A winch is bolted down onto steel tubes with 3 mm walls, too thin to hold a thread. This part gives each bolt its thread.

- It sits in a 16.25 mm hole in the tube's top wall and ends flush with the top face. The tube is 100 mm deep.
- The winch's foot, 6 mm thick, must lie flat over it.
- The bolt is M10 x 25, put in from above, so it reaches 19 mm below the top face.
- Pull on one bolt in a hard brake stop: about 0.4 kN, besides its tightening.
- The inside of the tube can't be reached.
- 192 a year.

With no access from inside, the thread has to be fixed from above, and S235 welds readily to the tube. The sleeve is turned from bar, 16 mm in diameter and 20 mm long. That takes all 19 mm of the bolt and leaves 3 mm of wall round an M10 thread.

A 1.5 mm chamfer at the top makes the groove for the weld. The bead is then dressed flush, so the foot lies flat. The other end has the same chamfer, so the sleeve can't go in upside down. The M10 thread runs right through and is tapped before welding, because the sleeve is loose in its hole and would drop into the tube. A bolt holds it flush until it is tacked; the bolt hangs from a bridge that stands on the tube, clear of the groove. After welding the tap is run through again, to clear what the heat has distorted.

CAD program (OpenSCAD, mm):

```openscad
// Foot sleeve. It stands on z = 0; the end that is flush with the tube's top face is at z = 20.

$fn = 96;

eps = 0.01;

// threaded sleeves for the winch's feet
sleeve_d = 16;
sleeve_l = 20;
chamfer = 1.5;  // the chamfer takes a weld that is dressed flush
thread_d = 10;  // M10, right through

// One diameter with a chamfer at each end.
module plain(d, length, c = 0.5) {
    rotate_extrude()
        polygon([
            [0, 0],
            [d / 2 - c, 0],
            [d / 2, c],
            [d / 2, length - c],
            [d / 2 - c, length],
            [0, length]
        ]);
}

difference() {
    plain(sleeve_d, sleeve_l, chamfer);
    translate([0, 0, -eps])
        cylinder(d = thread_d, h = sleeve_l + 2 * eps);
}
```
